Three identical rope sheaves go into each crane's hoist, two in the hook block and one at the top. Each turns 10 mm wire rope through half a circle, with 7.4 kN in either fall.

The sheave runs on a sealed ball bearing, 35 × 80 × 21, whose inner ring stands still on a pin. The bearing's middle is the rope's middle. Guards and covers leave a space 230 across, 56 wide at the bearing and 40 wide at the rim. The rope can arrive up to 3° out of plane, and it wants a bend of at least 18 times its own diameter. Expect dust, and grab duty all day. That makes 36 sheaves a year, and I don't want to pay for a pattern.

At 36 a year without a pattern, a slice of continuously cast ductile iron bar is the simplest blank. Turning seat and groove in one set-up keeps them concentric.

The pitch diameter is 200, twenty times the rope. The groove's bed has a 5.3 radius, slightly over the rope's 5, and its flanks open at 45° in all, so a rope 3° out of line doesn't rub. The rim is 224 across and puts the groove 17 deep.

The two falls load the bearing with 14.7 kN. Its outer ring turns under that load and could creep, so the seat is 0.016 under 80. A 72 bore leaves a shoulder on one side, and a circlip groove holds the bearing on the other. The body is 32 wide and stays solid, which saves machining.

The part in build123d (millimetres):

```python
"""Sheave."""

from math import cos, radians, sin
from build123d import *

ROPE_D = 10
SEAT = 0.016
GROOVE_R = 5.3
BEARINGS = {"6206": (30, 62, 16), "6307": (35, 80, 21), "6210": (50, 90, 20), "22209": (45, 85, 28)}
SHEAVE_PITCH_D = 200
SHEAVE_D = 224
SHEAVE_W = 32
SHEAVE_FLANK = 22.5  # half the opening of the groove, DIN 15061
SIDES = (-1, 1)


def polar(r, angle, centre=(0, 0)):
    return (centre[0] + r * cos(radians(angle)), centre[1] + r * sin(radians(angle)))


def outline(*corners):
    """A polygon; a third number rounds that corner."""
    with BuildSketch() as sketch:
        Polygon(*[c[:2] for c in corners], align=None)
        for x, y, r in [c for c in corners if len(c) == 3]:
            fillet(sketch.vertices().sort_by_distance((x, y, 0))[0], r)
    return sketch.sketch


def groove(d0, d1, z0, z1):
    revolve(Plane.XZ * outline((d0 / 2, z0), (d1 / 2, z0), (d1 / 2, z1), (d0 / 2, z1)), Axis.Z, mode=Mode.SUBTRACT)


def turn(start, outside, inside=(), edge=1):
    """Revolves steps (diameter, up to z) that begin at z = start; outer corners get a lead-in chamfer."""
    def side(steps):
        return [p for (d, z), z0 in zip(steps, [start] + [s[1] for s in steps]) for p in (Vector(d / 2, z0), Vector(d / 2, z))]

    points, corners = side(outside) + side(inside or [(0, outside[-1][1])])[::-1], []
    for a, b, c in zip(points[-1:] + points, points, points[1:] + points[:1]):
        size = min(edge, (a - b).length / 2 - 0.2, (c - b).length / 2 - 0.2)
        broken = b.X > 0 and (b - a).cross(c - b).Z > 0 and size >= 0.29
        corners += [b + (a - b).normalized() * size, b + (c - b).normalized() * size] if broken else [b]
    revolve(Plane.XZ * outline(*[(p.X, p.Y) for p in corners]), Axis.Z)


CIRCLIP_Z = (BEARINGS["6307"][2] / 2, BEARINGS["6307"][2] / 2 + 2.65)  # DIN 472, 80 x 2.5


def sheave_blank():
    _, seat, width = BEARINGS["6307"]
    with BuildPart() as blank:
        turn(-SHEAVE_W / 2, [(SHEAVE_D, SHEAVE_W / 2)], [(seat - 8, -width / 2), (seat - SEAT, SHEAVE_W / 2)], 0.5)  # N7: the outer ring turns under the load
        groove(seat - 1, 83.5, *CIRCLIP_Z)
    return blank.part


centre = (SHEAVE_PITCH_D / 2 + GROOVE_R - ROPE_D / 2, 0)
low, high = [polar(GROOVE_R, s * (90 + SHEAVE_FLANK), centre) for s in SIDES]
with BuildPart() as sheave:
    add(sheave_blank())
    with BuildSketch(Plane.XZ):
        with BuildLine():
            ThreePointArc(low, polar(GROOVE_R, 180, centre), high)
            Polyline(high, polar(20, SHEAVE_FLANK, high), polar(20, -SHEAVE_FLANK, low), low)
        make_face()
    revolve(axis=Axis.Z, mode=Mode.SUBTRACT)

result = sheave.part
```
